Needed: 60,000 axles a year for the drive wheels of a robot vacuum. Measured from the wheel's free face toward the gear case, each passes a plastic wheel hub with a 3.91 mm bore from 0 to 10.8 mm, and a sintered bush with a 4 mm bore from 11 to 19 mm. A plastic gear grips it with a 3.45 mm bore from 31 to 36.3 mm; before that the gear's bore narrows from 4.16 to 3.97 mm. Last comes a plain bearing of 3.62 mm in the case's cover, from 36.5 to 38.8 mm. The axle goes in from the wheel's side, after the bush is in place. It must turn wheel and gear together with up to 0.4 N m, carry 17 N at 9 mm, and keep the wheel from coming off away from the gear case. Damp floors are usual.

The axle is a headed pin with a step, which cold heading forms from wire in seconds and without chips. C10C flows well for this. Knurls are then rolled where wheel and gear sit, and zinc protects the steel from damp.

A head of 7 mm, 1.2 mm thick, holds the wheel on. The shank is 3.96 mm, which leaves 0.04 mm in the bush. At about 31 mm it steps down to 3.5 mm. A knurl stands proud of its shank; on the full diameter the gear's knurl would not pass the bush, on the thinner end it does. The same end runs in the cover's bearing and stops at 38.5 mm, with a small chamfer.

Torsion is highest in the thin end, at the roots of its knurl, which rolling sinks to 3.35 mm: 16 × 400 / (π × 3.35³) = 54 MPa. The wheel's load acts 6 mm from the bush's middle and bends the shank to 17 × 6 / 6.1 = 17 MPa. Both are low for this steel.

A press of 0.05 mm alone works loose as the plastic creeps. To turn a smooth gear seat with 0.4 N m, at a friction of 0.2, takes a pressure of 400 / 1.75 / (0.2 × π × 3.5 × 5.3) = 20 MPa. The press gives about that when new, and creep takes about half of it. So both seats have straight knurls of 0.5 mm pitch: 25 teeth, 4.1 mm over the crests, from 1 to 10 mm, and 22 teeth, 3.65 mm over the crests, from 31.5 to 36 mm. The second passes the wheel's hub and the bush, and ends short of the cover's bearing.

The crests stand 0.07 and 0.075 mm above their shanks, and hold even when the press has eased. At 0.4 N m they push on the wheel's ABS with 400 / 1.98 / (25 × 9 × 0.07) = 13 MPa, and on the gear's acetal with 400 / 1.75 / (22 × 4.5 × 0.075) = 31 MPa. These plastics yield at about 40 and 60 MPa.

CAD program (CadQuery, mm):

```python
"""Wheel axle, knurled under the wheel and under the gear, whose seat is stepped down so that its knurl passes the bush."""

import math

import cadquery as cq

AXLE_D, AXLE_L, AXLE_HEAD, AXLE_END_D, AXLE_STEP = 3.96, 38.5, (7, 1.2), 3.5, 31
KNURLS = [(AXLE_D, 4.1, 25, 1, 10), (AXLE_END_D, 3.65, 22, 31.5, 36)]  # under wheel and gear: shank, diameter over the crests, teeth, from, to


def knurl(body, shank, crest, count, z0, z1):
    """Straight rolled teeth; their roots lie as far below the shank as their crests stand above it."""
    high, low = crest / 2, shank - crest / 2
    section = []
    for k in range(2 * count):
        radius, angle = low if k % 2 else high, math.pi * k / count
        section.append((radius * math.cos(angle), radius * math.sin(angle)))
    plane = cq.Workplane("XY", origin=(0, 0, z0))
    groove = plane.circle(high).circle(low - 0.1).extrude(z1 - z0)
    teeth = plane.polyline(section).close().extrude(z1 - z0)
    return body.cut(groove).union(teeth)


(d, thick), r, end = AXLE_HEAD, AXLE_D / 2, AXLE_END_D / 2
axle = (
    cq.Workplane("XZ")
    .polyline([(0, -thick), (d / 2, -thick), (d / 2, 0), (r, 0), (r, AXLE_STEP - 0.5), (end, AXLE_STEP - 0.1), (end, AXLE_L - 0.4), (end - 0.4, AXLE_L), (0, AXLE_L)])
    .close()
    .revolve(360, (0, 0), (0, 1))
)
for seat in KNURLS:
    axle = knurl(axle, *seat)

result = axle
```
